Two resin modules stand side by side in the cartridge bay of a benchtop water purifier. They need a support that holds them at the right height and lets staff slide them out sideways. Please design it.

Measure from the partition's face and the steel floor. Each module's foot is 80 mm deep, from 12 to 92 mm off the partition, and 164 mm long. The two centres are 88.5 and 256.5 mm behind the front wall. A module moves straight away from the partition; a rail guides its top for the first 32 mm only. The rail's middle is 324.5 mm above the module's underside; it enters a slot in the partition whose middle is 344.5 mm above the floor, with 1.25 mm of play up and down. On the way out it must pass over the base's rim, which is 18.5 mm high.

The free floor is 171 mm wide from the partition and runs from 3 to 341 mm behind the front wall. A full module weighs about 3.6 kg (estimate), so expect 35 N on each place. Some water drips here when a module is changed. We build 500 a year.

A hat section in 1.5 mm galvanised sheet, DX52D+Z275, gives a flat top and two feet from four parallel bends. It is laser-cut, bent, spot-welded to the floor and coated with the chassis against drips. But the coat can't get between the feet and the floor, and hardly into the hollow under the top, so drips that run in there would rust bare DC01. The galvanised sheet brings its zinc to those faces; it can be spot-welded too and also yields at 140 MPa or more. The coat misses the floor under the stand as well, so the floor's designer is asked to make the floor of the same 1.5 mm DX52D+Z275. The pretreatment for the coat must suit zinc as well as bare steel.

- Height: 20 mm brings the rails level with their slots (344.5 - 324.5) and puts the modules 1.5 mm above the 18.5 mm rim, so they slide out over it.
- Width: the top is 136 mm wide and reaches 153 mm from the partition, well past the module's foot at 92 mm. The module's middle is still over the flat after about 98 mm of travel, long after the rail has let go at 32 mm.
- Length: 332 mm carries both feet from end to end, including the 4 mm between them.
- Feet: about 15 mm of flat on each side leaves room for spot welds.

With 35 N in the middle of the top, over one module's 164 mm, the stress is (35 x 134.5 / 4) / (164 x 1.5² / 6) = 19 MPa. That is far below the 140 MPa at which DX52D may yield.

The part in FreeCAD (millimetres):

```python
"""Module stand.

The origin is the stand's middle at floor level, 85 mm from the partition and 172.5 mm behind the front wall.
"""

import FreeCAD as App
import Part
from FreeCAD import Vector

SHEET = 1.5  # galvanised, DX52D+Z275: the coat can't reach under the stand
BEND = 3
LIP = 17
STAND = (136, 20)
MODULE_Y = (221, 389)
TWIN = 84
PLATE_R = 40


def fillet_bends(shape, radius, x_max, heights):
    """Round the edges along y that lie within x_max at the given heights."""
    edges = [
        e for e in shape.Edges
        if abs(e.CenterOfMass.y) < 1e-3
        and abs(e.CenterOfMass.x) < x_max + 1e-3
        and any(abs(e.CenterOfMass.z - z) < 1e-3 for z in heights)
    ]
    return shape.makeFillet(radius, edges)


def hat(width, height, length):
    """A hat section that stands on z = 0 and runs along y."""
    outer = width / 2
    inner = outer - SHEET
    end = (width - SHEET) / 2 + LIP
    points = [
        (-end, 0), (-end, SHEET), (-outer, SHEET), (-outer, height),
        (outer, height), (outer, SHEET), (end, SHEET), (end, 0),
        (inner, 0), (inner, height - SHEET), (-inner, height - SHEET), (-inner, 0),
    ]
    points.append(points[0])
    section = Part.Face(Part.makePolygon([Vector(x, -length / 2, z) for x, z in points]))
    body = section.extrude(Vector(0, length, 0))
    body = fillet_bends(body, BEND - SHEET, outer, (SHEET, height - SHEET))
    return fillet_bends(body, BEND, outer, (0, height))


def make_module_stand():
    """Its top reaches well past the modules' feet, so that a module stands on it for about the last 98 mm of its way in."""
    return hat(*STAND, MODULE_Y[1] - MODULE_Y[0] + TWIN + 2 * PLATE_R)


result = make_module_stand()
Part.show(result)
```
